- Closes the open flank inside a pool robot's rubber track, between its two wheels, to keep out fingers and leaves.
- Datum: large wheel's axis; u along the line of centres toward the small wheel, whose axis is at u 326.5; w outward from the hull's side plate.
- Hub caps that turn beside it: radius 61.2 mm on the large wheel, 30.0 mm on the small one.
- Small wheel's keeper, which stands still under the cover: radius 13.5 mm, at u 282 on the line of centres, its top at w 39.7.
- Track: its pitch line wraps radii of 67 and 35.8 mm. Its inner teeth, and its lip at w 38.8 to 41.5, reach 4.2 mm inside that line.
- Side plate: four slots, 4.15 × 11.6 mm, two along each straight run, centred 105 and 240 mm from its tangent point on the large wheel, and reaching from 15.75 to 19.9 mm inside the pitch line. The plate is 3.0 to 3.8 mm thick there.
- Wheel rims end at w 38, the large one at w 38.5 when its wheel slides out on its stub; nothing may pass w 46.
- Must come off for track changes. Sun, chlorine, knocks.
- 60,000 a year, for both sides of the machine.

A cover that comes off for every track change shouldn't need screws, so four arms snap through the plate's slots. Each is 12 mm wide at its root and about 45 mm long. To pass the slot its barb bends it 0.7 mm: 1.5 × 3 × 0.7 / 45² is about 0.2% strain, which ASA takes many times.

Two hollow posts, 16 mm across, bear on the plate and carry knocks on the line of centres. A knock on an edge tips the cover about them, and the barbs on the other side take up to 0.9 of its force, so their backs must stay square.

Square backs also mean that the cover can't simply be pulled off for a track change: each arm must be bent 0.7 mm, and from behind the plate the upper two are hard to reach. So the shell has a window of 4 × 8 mm beside each arm, on the track's side, too narrow for a finger. Through it a screwdriver with a 3 mm shank presses the arm inward, and that corner is lifted until the slot holds the barb in; then the next arm follows.

Three gaps must leave room for the tolerances of moulded parts. Barbs at w -3.8 would have no play where the plate is 3.8 mm thick, so they lie at w -4.1, which leaves 0.3 mm. A shell with its underside at w 39.8 would clear the keeper by only 0.1 mm, and its edge, at w 38.5 over the wheels' rims, would touch the large one when that slides out.

Where the plate is 3.0 mm thick the barbs have 1.1 mm of play, which lets the shell's opposite corner sink up to 1.3 mm. So the shell stands 1.5 mm higher than that. Its edge, at w 40, stays above w 38.7 even then, its underside clears the keeper by 1.6 mm, and its top, at w 44.3, is still below 46.

The shell is 3 mm thick and ends near w 44. Its edge follows the track 5 mm inside the pitch line, 0.8 mm clear of the track's lip. Round cut-outs leave about 0.9 mm to the hub caps.

The shape is symmetrical about the line of centres, so one injection mould makes both sides' covers. A slide under the rim on each long side frees the barbs. The windows open straight outward and need none.

The model, in CadQuery:

```python
"""Track cover. The large wheel's axis is at the origin; x points away from the small wheel, so x = -u, and z is w."""

from math import atan2, cos, degrees, hypot, radians, sin, tan
import cadquery as cq

THIN = 3  # the shell
DRAFT = 0.6
SIDES = (1, -1)
PLATE_T = 2.8
WHEELBASE = 325
BIG_TEETH = 43
SMALL_TEETH = 23
BIG_PITCH_R = 67
SMALL_PITCH_R = BIG_PITCH_R * SMALL_TEETH / BIG_TEETH
TREAD = 4.2  # from the track's pitch line to its ribs and teeth
RIM_END = 38
RIM_WALL = 2.2
CAP_FACE = 42
BIG_Z = BIG_PITCH_R + TREAD
SMALL_Z = SMALL_PITCH_R + TREAD
SPAN = hypot(WHEELBASE, BIG_Z - SMALL_Z)
WEDGE = degrees(atan2(BIG_Z - SMALL_Z, WHEELBASE))
COVER_ARMS, COVER_ARM_W, COVER_ARM_IN = (-105, -240), 12, 16  # along each straight run from its tangent point on the large wheel, width, depth inside the pitch line
COVER_BARB_Z = -PLATE_T - 1.3  # leaves 0.3 of play where the plate is thickest
COVER_EDGE_Z, COVER_TOP_Z = RIM_END + 2, CAP_FACE + 2.3  # the shell clears the rims and the keeper even when it tips
COVER_POSTS = (-85, -250)


def lean(length, draft=DRAFT):
    return abs(length) * tan(radians(draft))


def rod(x, start, end, d, draft=DRAFT):
    """A boss or hole along z; it narrows from start to end."""
    length = abs(end - start)
    way = cq.Vector(0, 0, 1 if end > start else -1)
    return cq.Solid.makeCone(d / 2, d / 2 - lean(length, draft), length, cq.Vector(x, 0, start), way)


def box(x0, x1, y0, y1, z0, z1):
    return cq.Workplane("XY", origin=(x0, y0, z0)).box(x1 - x0, y1 - y0, z1 - z0, centered=False)


def track_loop(offset, z=0):
    """The track's path round both wheels, offset outward from its pitch line. The large wheel is at the origin."""
    big, small, s, c = BIG_PITCH_R + offset, SMALL_PITCH_R + offset, sin(radians(WEDGE)), cos(radians(WEDGE))
    return (
        cq.Workplane("XY", origin=(0, 0, z))
        .moveTo(-big * s, -big * c)
        .threePointArc((big, 0), (-big * s, big * c))
        .lineTo(-SPAN - small * s, small * c)
        .threePointArc((-SPAN - small, 0), (-SPAN - small * s, -small * c))
        .close()
        .val()
    )


def track_body(*levels):
    return cq.Workplane(obj=cq.Solid.makeLoft([track_loop(offset, z) for z, offset in levels], True))


def cap_edge(pitch_r):
    return pitch_r - TREAD - 0.3 - RIM_WALL + 0.9


def cover_arm_places():
    """Where the track cover's four snap arms stand; x points toward the track."""
    return [
        cq.Location((0, 0, 0), (0, 0, 1), way * (90 + WEDGE)) * cq.Location((BIG_PITCH_R - COVER_ARM_IN, -way * at, 0))
        for at in COVER_ARMS
        for way in SIDES
    ]


def cover_skin(t):
    edge = -TREAD - 0.8
    return track_body((COVER_EDGE_Z - t, edge - t), (COVER_TOP_Z - 2.6 - 0.7 * t, edge - 0.1 - t), (COVER_TOP_Z - t, edge - 7 - 0.2 * t))


big, small = (cap_edge(r) + 0.8 for r in (BIG_PITCH_R, SMALL_PITCH_R))
barb = COVER_BARB_Z

cover = (
    cover_skin(0)
    .cut(cover_skin(THIN))
    .cut(rod(0, COVER_TOP_Z + 1.2, 0, 2 * big + 0.2, 1))
    .cut(rod(-SPAN, COVER_TOP_Z + 1.2, 0, 2 * small + 0.2, 1))
    .cut(box(-21, 80, -80, 80, 0, 50))
    .cut(box(-SPAN - 50, -SPAN + 8, -80, 80, 0, 50))
)

# windows through which a screwdriver presses the arms inward, to free the barbs
depth = COVER_TOP_Z - COVER_EDGE_Z + 2
inset = lean(depth)
wide = cq.Sketch().rect(4, 8).vertices().fillet(1)
narrow = cq.Sketch().rect(4 - 2 * inset, 8 - 2 * inset).vertices().fillet(1 - inset)
window = (
    cq.Workplane("XY", origin=(3.5, 0, COVER_TOP_Z + 1))
    .placeSketch(wide, narrow.moved(cq.Location((0, 0, -depth))))
    .loft(ruled=True)
)
for place in cover_arm_places():
    cover = cover.cut(window.val().moved(place))

# arms that snap behind the side plate, and posts that bear on it
length = COVER_TOP_Z - 1.8 - (barb - 5)
arm = (
    cq.Workplane("XY", origin=(-1.25, 0, COVER_TOP_Z - 1.8))
    .rect(3.5, COVER_ARM_W)
    .workplane(offset=-length)
    .rect(3.5 - 2 * lean(length), COVER_ARM_W - 2 * lean(length))
    .loft(ruled=True)
)
hook = (
    cq.Workplane("XZ")
    .polyline([(-1, barb), (0.95, barb), (0.95, barb - 1), (0.95 - 1.95 * 4 / 5.5, barb - 5), (-1, barb - 5)])
    .close()
    .extrude(5, both=True)
)
root = box(-1, 1.3, -5.2, 5.2, COVER_EDGE_Z - 0.5, COVER_TOP_Z - 1.8)
snap = arm.union(hook).union(root)
for place in cover_arm_places():
    cover = cover.union(snap.val().moved(place))
for at in COVER_POSTS:
    cover = cover.union(rod(at, COVER_TOP_Z - 1.8, 0, 16))
for at in COVER_POSTS:
    cover = cover.cut(rod(at, 0, COVER_TOP_Z - THIN, 12))

result = cover
```
